Behind each drive wheel of a cleaning robot there is an open gap under the floor plate. We want a guard that closes it against splash and shoes. One on each side, 600 a year; they are in view beside white covers.

Use x outward from the robot's middle, y to the rear and z from the floor. The floor plate's underside is at z = 106 and reaches x = 250 or more as far back as y = 182. The guard starts at the rear face of a steel wall, y = 99. The door ahead of it ends at z = 36, and the lower edges should line up. Two aluminium angle brackets, screwed to the floor plate, carry the guard: their legs, 24 mm wide, are bonded to its inner face at y = 116 and 158, from z = 100 down to 82.

A squeegee swings and lifts behind it. Its body, which rises to z = 74, comes forward to y = 156 near x = 245. Its guide roller goes higher and comes in as far as x = 249 for any y up to 182.

A shoe may push with 20 N at the lower edge.

Nothing here needs a curve, so the guard is a flat piece of 3 mm ABS, routed from sheet; a laser would melt and discolour the edges in view, and ABS gives off toxic fumes under it. It has no handed features: one shape serves both sides, and sheet in the covers' material suits the neighbours in view.

Its outer face stands at x = 246, 3 mm inside the roller's nearest approach. The upper part can therefore run back to y = 182 and close most of the gap. Below z = 80 the squeegee's body needs the space, so the rear edge is cut back there: it slants from (134, 36) to (149, 80), at least 7 mm ahead of the body, and the step at z = 80 lies 6 mm above it.

The lower edge is at z = 36, in line with the door. A shoe's 20 N bends the guard most at the lower ends of the brackets' legs, z = 82. Only the front leg stands fully over the part that is pushed, so its 24 mm are taken to carry it all: 20 × 46 / (24 × 3²/6) = 26 MPa, which ABS takes, as it yields at about 40.

The model, in CadQuery:

```python
"""Wheel guard, drawn flat: x here is the robot's y (to the rear), y is its z (from the floor), and the thickness along z lies between the robot's x = 243 and 246."""

import cadquery as cq

WALL = 3  # ABS sheet
DOOR_Z = 36
CHASSIS_Z, CHASSIS_T = 110, 4  # the floor plate's top face and thickness
FLOOR_PAN = CHASSIS_Z - CHASSIS_T
REAR_WALL = (95, 99)
GUARD_RELIEF_Y, GUARD_RELIEF_Z = (149, 170), 80  # the raised squeegee's end swings in under the guard


def outline(points):
    """A sheet through corners (u, v, radius)."""
    sheet = cq.Workplane("XY").polyline([(u, v) for u, v, _ in points]).close().extrude(WALL)
    for u, v, r in points:
        if r:
            corner = cq.selectors.NearestToPointSelector((u, v, WALL / 2))
            sheet = sheet.edges("|Z").edges(corner).fillet(r)
    return sheet


result = outline(
    [
        (REAR_WALL[1], FLOOR_PAN - 0.5, 0),
        (REAR_WALL[1], DOOR_Z, 3),
        (134, DOOR_Z, 8),
        *[(y, GUARD_RELIEF_Z, 6) for y in GUARD_RELIEF_Y],
        (182, FLOOR_PAN - 0.5, 0),
    ]
)
```
